A pipe clamp on a welding machine is built from two parallel steel plates. Where a guide rod's cylinder or bush passes through them, something must bridge the gap between the plates.

- The plates are S355, 6 mm thick and 36 mm apart inside.
- Both have a 70 H7 hole on one axis. A 70 mm neck or pressed-in bush passes through both holes and the bridge.
- The cylinder's thrust, up to 20 kN, enters at one plate and must reach the other.
- A bolt's eye, 32 mm across, turns between the plates. Its centre lies 45 mm outward and 32 mm upward from the hole's axis.
- Outdoor use, in mud and rain.
- 1,200 a year.

The part has to hold two plates apart round a 70 mm bore and pass 20 kN, so a plain ring does the job. It is 36 mm long, the full gap.

The turning eye limits the outside. Its centre is √(45² + 32²) = 55.2 mm away, which leaves 39.2 mm of radius. I take 76 mm outside diameter: a 3 mm wall and 1.2 mm of clearance. An 80 mm tube would foul the eye.

The section is π/4 × (76² − 70²) = 688 mm², so 20 kN gives 29 MPa, low for S355.

The ring is sawn from tube and welded between the plates, whose steel it shares. Welding pulls it out of line, so the 70 mm bore is finished together with both plate holes. The tube therefore starts with a smaller bore.

The model, in FreeCAD:

```python
"""Jaw sleeve."""

import FreeCAD as App
import Part
from FreeCAD import Vector

JAW_W = 48
JAW_T = 6
JAW_GAP = JAW_W - 2 * JAW_T
NECK_D = 70

bore = NECK_D
outside = 76
length = JAW_GAP

sleeve = Part.makeCylinder(outside / 2, length)
result = sleeve.cut(Part.makeCylinder(bore / 2, length))
Part.show(result)
```
